A moving deck rides on a rail at each side. This part joins the two carriages of one rail, bears two load cells and is pulled by the belt. 300 a year.

Datum: midway between the carriages, on their mounting face. x runs along the rail, y up, z away from the rail.

- Carriages MGN9H at x ±70: M3 threads 3.5 mm deep, at ±8 in x and ±7.5 in y from each centre.
- Load cells, 12 mm wide, lie on top at y 12.7. M3 screws come from above at x ±42, z 3 and 9. Their free ends reach out to x ±85.5, 0.15 mm clear, and must land on this part when overloaded.
- Belt clamp: its face lies at z 3, with M3 threads at x ±11, y −25.1. The top of the clamp reaches y −17, with two screw heads at x ±5 that stand up to 0.05 mm proud of its face. The belt's middle runs at z −5.

Loads: 320 N down in a crash, 36 N along the belt.

The part is a bar with a tongue, milled from both sides out of aluminium 6061-T6 and anodised.

The bar is 178 mm long and 12 mm thick, as wide as the cells. It reaches x ±89, beyond the cells' free ends, so an overloaded cell lands on solid metal. From y 12.7 it goes down to −11.5, which covers the carriages' threads and stays above the belt clamp.

The carriage threads are shallow. Counterbores 7 mm deep leave 5 mm under the heads, so an M3 x 8 screw engages 3 mm and does not bottom.

The belt clamp sits further out than the carriages, so the tongue is set back 3 mm and is 4 mm thick and 30 mm wide. Radii of 4.5 mm join it to the bar.

A flat tongue could meet the two screw heads on top of the clamp 0.05 mm before it seats. So its clamp side is milled 0.3 mm deeper from the bar down to y −19.5, which clears the heads by 0.25 mm. The belt bends the 3.7 mm left there in their strong direction: 36 x 13.6/(3.7 x 30²/6) = 0.9 MPa. The belt also runs 10.2 mm to the side of their middle and twists them: 36 x 10.2/(0.3 x 30 x 3.7²) = 3.0 MPa, still very little for this alloy.

The cell screws have threads 8 mm deep in the top edge.

The model, in OpenSCAD:

```openscad
// Runner.

$fn = 96;

eps = 0.01;

CLEAR_3 = 3.4;
CBORE_D = 6;
SIDES = [-1, 1];
MGN9H_HEIGHT = 10;
MGN9H_HOLES = [16, 15];
BLOCK_H = 13;
BLOCK_GRIP = 5;
BELT_T = 0.8;
PULLEY_D = 12.2;
ANCHOR_L = 30;
ANCHOR_H = 10;
ANCHOR_SCREWS = [-11, 11];
ANCHOR_Z = PULLEY_D / 2 + BELT_T - ANCHOR_H / 2 - 0.04;  // height of the belt clamp's screws over the axes of the belt's pulleys; the clamp squeezes the belt by 0.04
DECK_Z = 70;
Y_RAIL_Z = 51;
Y_BLOCKS = 140;
Y_BELT_Z = 24;
RUNNER_L = 178;
RUNNER_T = 12;
RUNNER_DROP = 11.5;
TAB_T = 4;
TAB_R = 4.5;
TAB_STEP = 0.3;  // clears the heads of the belt clamp's top screws
TAB_STEP_Y = -19.5;
CELL_H = 6.3;
CELL_Y = 62;
CELL_HOLES = [40, 6];
CELL_SCREW_D = 3;
CELL_SCREW_DEPTH = 8;
TAB_Z = BLOCK_H - MGN9H_HEIGHT;

top = DECK_Z - CELL_H - Y_RAIL_Z;
anchor = Y_BELT_Z + ANCHOR_Z - Y_RAIL_Z;


function block_screws(holes, x = 0, y = 0) =
    [for (i = SIDES, j = SIDES) [x + i * holes[0] / 2, y + j * holes[1] / 2]];


module round_outer(r) {
    offset(r = r) offset(delta = -r) children();
}

module round_inner(r) {
    offset(r = -r) offset(delta = r) children();
}

// Holes down from height z; a thread is drawn at its major diameter.
module drill(points, d, depth, z) {
    for (p = points)
        translate([p[0], p[1], z - depth])
            cylinder(d = d, h = depth + eps);
}

module counterbore(points, z, depth, d = CLEAR_3, bore = CBORE_D) {
    drill(points, d, z + eps, z);
    drill(points, bore, depth, z);
}

module plate() {
    linear_extrude(RUNNER_T)
        round_outer(1)
            translate([-RUNNER_L / 2, -RUNNER_DROP])
                square([RUNNER_L, top + RUNNER_DROP]);
}

// The tongue for the belt clamp. Its step runs on into the plate, which fills it there.
module tab() {
    difference() {
        translate([0, 0, TAB_Z])
            linear_extrude(TAB_T)
                round_inner(TAB_R) {
                    square([2 * ANCHOR_L, 2 * RUNNER_DROP], center = true);
                    round_outer(TAB_R)
                        translate([-ANCHOR_L / 2, anchor - 4])
                            square([ANCHOR_L, 4 - anchor]);
                }
        translate([-RUNNER_L / 2, TAB_STEP_Y, TAB_Z - eps])
            cube([RUNNER_L, -TAB_STEP_Y, TAB_STEP + eps]);
    }
}

module runner() {
    difference() {
        union() {
            plate();
            tab();
        }
        for (s = SIDES)
            counterbore(block_screws(MGN9H_HOLES, s * Y_BLOCKS / 2), RUNNER_T, RUNNER_T - BLOCK_GRIP);
        drill([for (x = ANCHOR_SCREWS) [x, anchor]], CLEAR_3, RUNNER_T + eps, RUNNER_T);
        translate([0, top, RUNNER_T / 2])
            rotate([-90, 0, 0])
                drill(block_screws([2 * CELL_Y - CELL_HOLES[0], CELL_HOLES[1]]),
                      CELL_SCREW_D, CELL_SCREW_DEPTH, 0);
    }
}

runner();
```
